In a joint actuator, a cover shuts the grease into a planetary gearbox, keeps the ring gear from sliding out and carries the rear bearing of a light rotor at up to 1,800 rpm; 4,000 are needed a year. It closes a fixed hub, Ø80 outside and Ø71 inside, whose end face is the datum and has six M2 threads on Ø75.5; the ring gear lies 1.5 mm inside, and the planets sweep Ø64.8 from 1.75 mm inside. A turning carrier, Ø48 with a Ø23.8 bore, reaches 2.5 mm out of the hub, the sealed bearing (12 × 21 × 5) lies from 0.5 mm inside to 4.5 mm outside, and the rotor disc turns behind, 5 mm from the datum within Ø27, 4.5 mm out to Ø53.4 and 2.4 mm beyond it. A stator sits round the hub from 0.5 mm inside the datum, and its coils, from Ø85 outward, reach 1.7 mm out.

The space between carrier and rotor is 2 mm, so the cover's floor is 1 mm thick with 0.5 mm of running gap on each side. It is turned from 6061-T6, and the screw holes are drilled.

A cup, Ø52 outside and Ø49.4 inside, goes round the carrier. In its middle stands a Ø23 boss, which reaches into the carrier's bore with 0.4 mm to spare. The bearing seat in it is Ø21.025, loose enough for adhesive, so the thin wall isn't stretched by a press fit. A Ø18.6 lip stops the bearing.

A Ø70.96 spigot centres the cover in the hub and ends 0.1 mm short of the ring gear, which therefore can't creep out. The spigot is relieved by 2 mm within Ø66, where the planets' teeth pass. The outer rim is 1.8 mm thick, enough to sink the M2 heads, and stays 0.6 mm clear of the rotor.

The part in FreeCAD (millimetres):

```python
"""Gear cover. Shuts the grease in behind the carrier, holds the ring gear in, and carries the rotor's sealed rear bearing.

Z counts from the cup's rear face, 4 mm outside the hub's end face, and points into the hub.
"""

import math

import FreeCAD as App
import Part
from FreeCAD import Vector

SLIP = 0.04  # a spigot is this much smaller than its bore
RETAINING = 0.025
BREAK = 0.3
M2 = 2
M2_5 = 2.5
CLEAR = {M2: 2.2, M2_5: 2.7}
OUT_W = 8
TAIL_OD = 21
TAIL_W = 5
PLATE_RIM = 5
RECESS_DEPTH = 2.5
SEAT_LIP_T = 2
SEAT_DEPTH = RECESS_DEPTH + OUT_W
PLATE_H = SEAT_DEPTH + SEAT_LIP_T
HUB_COLLAR_DEPTH = 10
HUB_MOUTH = 1.5
GEAR_COVER_D, GEAR_COVER_PCD, GEAR_COVER_RIM, GEAR_COVER_FLOOR = 82, 75.5, 1.8, 1
GEAR_CUP_D, GEAR_CUP_BORE, GEAR_RELIEF_D, GEAR_RELIEF_DEPTH = 52, 49.4, 66, 2
TAIL_BOSS_D, TAIL_LIP_D = 23, 18.6
RUNNING_GAP = 0.5  # from the cover to the carrier before it and the rotor behind it
DRUM_H = 33.5
NECK_H = 7.7
COVER_SCREWS = 6
COVER_H = 5.8
COVER_HEAD_D = 4.48
COVER_SINK = 0.1
RING_D = 71
RING_W = 13.5
CARRIER_T = 4
STACK = 17
DISC_T = 2
DISC_H = 7
Z_DRUM = COVER_H + NECK_H
Z_LAND = Z_DRUM + DRUM_H + PLATE_RIM
Z_RING = Z_LAND - PLATE_H - RING_W
Z_HUB_END = Z_RING - HUB_MOUTH
Z_CARRIER = Z_RING - CARRIER_T
Z_GEAR_COVER = Z_CARRIER - RUNNING_GAP - GEAR_COVER_FLOOR
Z_STACK = Z_LAND - HUB_COLLAR_DEPTH - STACK
Z_DISC = Z_STACK - DISC_H
Z_TAIL = Z_DISC + DISC_T


def polar(radius, angle):
    return radius * math.cos(math.radians(angle)), radius * math.sin(math.radians(angle))


def bolt_circle(pcd, count, start=0):
    return [polar(pcd / 2, start + 360 * k / count) for k in range(count)]


GEAR_COVER_HOLES = bolt_circle(GEAR_COVER_PCD, COVER_SCREWS)


def chamfered(*corners):
    """Points of a half section from its corners, (diameter, z) or (diameter, z, chamfer)."""
    spots, points = [Vector(corner[0] / 2, 0, corner[1]) for corner in corners], []
    for k, (corner, spot) in enumerate(zip(corners, spots)):
        neighbours = spots[k - 1], spots[(k + 1) % len(spots)]
        points += [spot + (other - spot).normalize() * corner[2] for other in neighbours] if len(corner) > 2 else [spot]
    return points


def half_section(points):
    return Part.Face(Part.makePolygon(points + points[:1]))


GEAR_COVER_SEAT = Z_HUB_END - Z_GEAR_COVER
GEAR_COVER_H = GEAR_COVER_SEAT + HUB_MOUTH - 0.1
GEAR_COVER_BACK, TAIL_LIP_Z = GEAR_COVER_SEAT - GEAR_COVER_RIM, Z_TAIL + TAIL_W - Z_GEAR_COVER
GEAR_COVER_SECTION = chamfered(
    (TAIL_LIP_D, GEAR_COVER_H), (RING_D - SLIP, GEAR_COVER_H, BREAK), (RING_D - SLIP, GEAR_COVER_SEAT), (GEAR_COVER_D, GEAR_COVER_SEAT),
    (GEAR_COVER_D, GEAR_COVER_BACK, BREAK), (GEAR_CUP_D, GEAR_COVER_BACK), (GEAR_CUP_D, 0, BREAK), (TAIL_OD + RETAINING, 0, BREAK),
    (TAIL_OD + RETAINING, TAIL_LIP_Z), (TAIL_LIP_D, TAIL_LIP_Z))

cover = half_section(GEAR_COVER_SECTION).revolve(Vector(0, 0, 0), Vector(0, 0, 1), 360)

# Rooms of the planets' teeth and of the rear carrier
for d, floor in ((GEAR_RELIEF_D, GEAR_COVER_H - GEAR_RELIEF_DEPTH), (GEAR_CUP_BORE, GEAR_COVER_FLOOR)):
    base = Vector(0, 0, floor)
    room = Part.makeCylinder(d / 2, GEAR_COVER_H, base)
    boss = Part.makeCylinder(TAIL_BOSS_D / 2, GEAR_COVER_H, base)
    cover = cover.cut(room.cut(boss))

hole_r, sink_r = CLEAR[M2] / 2, COVER_HEAD_D / 2 + COVER_SINK
sink_depth = sink_r - hole_r  # 90 degree countersink
for x, y in GEAR_COVER_HOLES:
    cover = cover.cut(Part.makeCone(sink_r, hole_r, sink_depth, Vector(x, y, GEAR_COVER_BACK)))
    cover = cover.cut(Part.makeCylinder(hole_r, GEAR_COVER_H, Vector(x, y, GEAR_COVER_BACK + sink_depth)))

result = cover.removeSplitter()
Part.show(result)
```
